Please design the long base member of a mobile food machine; two lie side by side on centres 190 apart. Measure from its front end. A post with a 100 × 50 foot stands on top from 1,072 to 1,172, and the rear crossbar's face is at 1,518. A cap closes the front end. The front castor's plate joins the outer side over the first 103 mm; its swivel is 50.5 from the end and 105 outboard of the member's centre line, and the wheel can touch the floor 35 further forward. That castor pushes up with 300 N at worst. The top must be level, 125 above the floor, and nothing may come below 60. The machine is hosed down daily. We need 50 a year.

This is a beam held at the post and pushed up at the front: 300 N × 1.057 m = 317 N m. The castor stands 105 to one side, so it also twists the beam with 32 N m. An open channel is poor in twist and holds wash water, so I take closed square tube, 50 × 50 × 2, in 304 stainless. Its section modulus is about 5.7 cm³, which gives 56 MPa in bending; the twist adds only some 3 MPa of shear. Measured from the post's foot, the front end moves about 4 mm under that load, which castors tolerate. The width of 50 also matches the post's foot, so the weld runs along both edges.

It is sawn square to 1,518 and needs no other shaping except a 3 mm hole at mid-length. Cap and crossbar close both ends, and without the hole the hot gas would blow through the last weld. The hole is in the underside, where spray reaches it least. It serves only for the welding. Left open, a tube that cools after a hot wash would draw water in, where nobody can clean, and a 3 mm hole won't drain it reliably. So once the frame is fully welded and has cooled, the hole is welded shut and dressed flush, before the first wash. The program draws the rail as it goes to the welder, with the hole open.

The part in build123d (millimetres):

```python
"""Rail, drawn along z from its front end; y is up."""

from build123d import *

TUBE, TUBE_WALL, TUBE_R = 50, 2, 3
CAP_T = 2
RAIL_END = 1520
RAIL_L = RAIL_END - CAP_T
VENT_D = 3  # lets the weld gas out of a closed tube; welded shut and dressed flush once the frame has cooled
CUT = Mode.SUBTRACT


def both(half):
    return -half, half


def boss(d, z0, z1, spots=((0, 0),), plane=Plane.XY, mode=Mode.ADD):
    with Locations(*(plane.location * Pos(u, v, (z0 + z1) / 2) for u, v in spots)):
        Cylinder(d / 2, abs(z1 - z0), mode=mode)


def holes(d, spots=((0, 0),), plane=Plane.XY, span=both(600)):
    boss(d, *span, spots, plane, CUT)


def slab(w, h, r, z0, z1, at=(0, 0), mode=Mode.ADD):
    with BuildSketch(Plane.XY.offset(z0)) as outline:
        with Locations(at):
            RectangleRounded(w, h, r)
    extrude(outline.sketch, z1 - z0, mode=mode)


def box_tube(w, h, length, wall=TUBE_WALL):
    slab(w, h, TUBE_R - TUBE_WALL + wall, 0, length)
    slab(w - 2 * wall, h - 2 * wall, TUBE_R - TUBE_WALL, 0, length, mode=CUT)


with BuildPart() as rail:
    box_tube(TUBE, TUBE, RAIL_L)
    holes(VENT_D, [(0, RAIL_L / 2)], Plane.XZ, (0, TUBE))

result = rail.part
```
